Cover for the entry end of a belt conveyor. Datum: belt's middle, top of the base plate, x along the belt toward the entry.

- The neighbouring deck ends at x = 1076 with its top at height 110; yours continues it.
- Supports 108.5 high stand at (1092, -160) and (1185, ±110).
- Bars along both sides have outer faces at y = ±190, each with an M4 thread at x = 1168, height 10.
- The belt's end roller reaches x = 1227 when fully tensioned.
- An entry hood, 107 mm wide, rises through the cover from height 98 to 176, between x = 1078 and 1230.
- A 6 mm sensor cable leaves the hood's mouth, hangs down outside and comes back in under the end of the cover.
- A 40 mm square post stands at (1085, 140), with cables beside it up to x = 1130.
- An operator box on that post overhangs the cover from height 260 up, as far as x = 1215 and from y = 82 to the back.
- A start button for a 22.3 mm hole sits at (1120, -124).

People lean on it. It must come off upward for belt changes. Two a year.

The cover has to lift off past a hood and a post, so everything that passes through it gets an open slot. The box on the post leaves it 150 mm to rise: it is lifted about 60 mm, until the start button clears the supports, and then drawn out toward the entry. An unbroken sensor cable prevents this, since it runs out over the end skirt and back under it. The wiring's designer is asked for an in-line plug in the loop that hangs outside, at about height 60. It is parted first, and its upper end laid into the hood. The start button's lead is unplugged too, through the hatch in the deck's back skirt. It is 1.5 mm steel, laser-cut, folded on three sides and powder coated.

It starts at x = 1078, 2 mm from the deck, and ends at 1232. That leaves about 4 mm inside to the tensioned belt. The skirts are 109 mm deep and stop 1 mm above the base plate. Their inner faces lie on the side bars, and M4 screws hold the cover, one in front and two at the back.

The hood's slot is 108 mm wide and divides the top along its whole length. It runs down the end skirt only to height 96, so the skirt below still joins the two halves. It lies 0.5 mm beyond the hood's end and can rise past it.

In front, two supports carry the cover when someone leans there. The back half has only one, at x = 1185, so its skirt gets a second M4 screw, at x = 1095, height 10. With the screw at x = 1168 alone, a hand leaning with 200 N behind the post, at x = 1090, works 78 mm from it. Little but the 95 mm strip that joins the halves resists these 15.6 Nm. After about 1° the skirt's edge butts against the deck's, 2 mm away; if the two thin edges slip past each other, the strip twists by about 11° and stays bent. The second screw stands 5 mm from the hand and carries 200 × 78 / 73 = 214 N, which is little for an M4. The top behind the post then bends only about its fold, 12 mm from the hand: 2.4 Nm on a length of 54 mm make about 120 N/mm², and such sheet yields at 140 or more. The bar's designer is asked for the M4 thread.

In front of the post the same hand works 42 mm beyond the end of the post's slot. Without a support there, 8.4 Nm on a tongue 65 mm wide make about 345 N/mm², and that stays bent in any case. The supports' designer is asked for one more, 108.5 high, at (1089, 104), with its M6 thread in the base plate. It leaves the screw at x = 1105, which is loosened to tension the belt, free for its key. It stands 17.5 mm beside the tongue's middle, so the hand still twists the tongue with 3.5 Nm: about 72 N/mm² in shear, where the sheet bears 81.

A second slot, open toward the deck, is 42 mm wide and clears post and cables. The button has its 22.3 mm hole.

The model, in build123d:

```python
"""End cover."""

from typing import NamedTuple
from build123d import *

O, X, Y, Z = Vector(0, 0, 0), Vector(1, 0, 0), Vector(0, 1, 0), Vector(0, 0, 1)
CUT = Mode.SUBTRACT
CLEAR = {3: 3.4, 4: 4.5, 5: 5.5, 6: 6.6, 8: 9}


class Holes(NamedTuple):
    """Like holes: their mouths, the way into the metal, and the depth of their full diameter."""
    points: list
    along: Vector
    d: float
    depth: float
    end: str = "through"  # or "point", "flat"
    tap: float = 0
    pitch: float = 0
    thread: float = 0
    sink: float = 0
    ream: bool = False


def clear(m, points, along, depth, sunk=False):
    """Clearance holes for screws; sunk ones take an ISO 10642 head."""
    return Holes(points, along, CLEAR[m], depth, sink=round(2.24 * m, 2) if sunk else 0)


def both(half, middle=0):
    return (middle - half, middle + half)


def grid(xs, ys, zs):
    """Every point of these coordinates; each is one number or several."""
    xs, ys, zs = (v if isinstance(v, (tuple, list)) else (v,) for v in (xs, ys, zs))
    return [Vector(x, y, z) for x in xs for y in ys for z in zs]


SECTION = 40
HALF = SECTION / 2
FRAME_W = 380
DECK_Z, SHEET = 110, 1.5
ROLLER_D = 50
ROLLER_Z = 75
BED_Z = ROLLER_Z + ROLLER_D / 2
GAUGE = 37  # half the width between the rails
MEMBER_W = 15
SIDE = GAUGE + MEMBER_W  # the conveyor's outer faces
SEAM_X = 1077
END_X = 1232
DECK_HALF = FRAME_W / 2 + SHEET
SKIRT = 109
SKIRT_SCREW_X, SKIRT_SCREW_Z = (71, 534, 996, 1168), 10
BACK_SCREW_X = 1095  # second screw of the back skirt, for a hand that leans behind the post
HOOD_HALF = SIDE + SHEET
PEDESTAL = Vector(1085, 140, 0)
START_BUTTON = Vector(1120, -124, DECK_Z)
BUTTON_HOLE = 22.3


def frame(at=O, z=Z, x=None):
    """A place whose z axis points along z."""
    return Location(Plane(Vector(at), x if x is not None else Y if abs(z.X) > 0.9 else X, z))


def block(xs, ys, zs, mode=Mode.ADD):
    with Locations(Vector(sum(xs) / 2, sum(ys) / 2, sum(zs) / 2)):
        Box(*(abs(v[1] - v[0]) for v in (xs, ys, zs)), mode=mode)


def rod(d, points, along, length, mode=Mode.ADD):
    with Locations(*[frame(p, along) for p in (points if isinstance(points, list) else [points])]):
        Cylinder(d / 2, length, align=(Align.CENTER, Align.CENTER, Align.MIN), mode=mode)


def drill(*groups):
    low = (Align.CENTER, Align.CENTER, Align.MIN)
    for h in groups:
        rod(h.d, h.points, h.along, h.depth, CUT)
        if h.tap > h.d:
            rod(h.tap, h.points, h.along, h.thread, CUT)
        if h.end == "point":
            with Locations(*[frame(p + h.along * h.depth, h.along) for p in h.points]):
                Cone(h.d / 2, 0, 0.3 * h.d, align=low, mode=CUT)
        if h.sink:
            with Locations(*[frame(p, h.along) for p in h.points]):
                Cone(h.sink / 2, h.d / 4, (h.sink - h.d / 2) / 2, align=low, mode=CUT)


def fold(xs, ys, zs, t, face, flanges):
    """Sheet on one face of a box, with flanges (side, height) bent at an inside radius of t. A later flange laps an earlier one."""
    corners = grid(xs, ys, zs)
    sides = [side for side, _ in flanges]

    def reach(way, less=0):
        return way * (max(c.dot(way) for c in corners) - less)

    def flat_end(way):
        return reach(way, 2 * t if way in sides else 0)

    def slab(a, b):
        block(*zip(tuple(a), tuple(b)))

    u, v = sides[0], face.cross(sides[0])
    slab(reach(face) + flat_end(u) + flat_end(v), reach(face, t) + flat_end(-u) + flat_end(-v))
    for k, (side, height) in enumerate(flanges):
        along = face.cross(side)
        with BuildSketch(Plane(reach(face, 2 * t) + flat_end(side) + flat_end(-along), face, along)) as bend:
            Circle(2 * t)
            Circle(t, mode=CUT)
            Rectangle(2 * t, 2 * t, align=(Align.MIN, Align.MIN), mode=Mode.INTERSECT)
        extrude(bend.sketch, amount=(flat_end(along) - flat_end(-along)).length)
        a, b = (reach(way, t + 0.6 if way in sides[k:] else 0) for way in (along, -along))
        slab(reach(face, 2 * t) + reach(side) + a, reach(face, height) + reach(side, t) + b)


with BuildPart() as cover:
    fold((SEAM_X + 1, END_X), both(DECK_HALF), (0, DECK_Z), SHEET, Z, [(-Y, SKIRT), (Y, SKIRT), (X, SKIRT)])
    block((SEAM_X, END_X), both(HOOD_HALF + 0.5), (BED_Z - 4, DECK_Z), CUT)
    block((SEAM_X, PEDESTAL.X + 47), both(HALF + 1, PEDESTAL.Y), both(5, DECK_Z), CUT)  # pedestal and operator cable
    rod(BUTTON_HOLE, START_BUTTON, -Z, SHEET, CUT)
    drill(clear(4, grid(SKIRT_SCREW_X[3], -DECK_HALF, SKIRT_SCREW_Z), Y, 2 * DECK_HALF),
          clear(4, grid(BACK_SCREW_X, DECK_HALF, SKIRT_SCREW_Z), -Y, SHEET))

result = cover.part
```
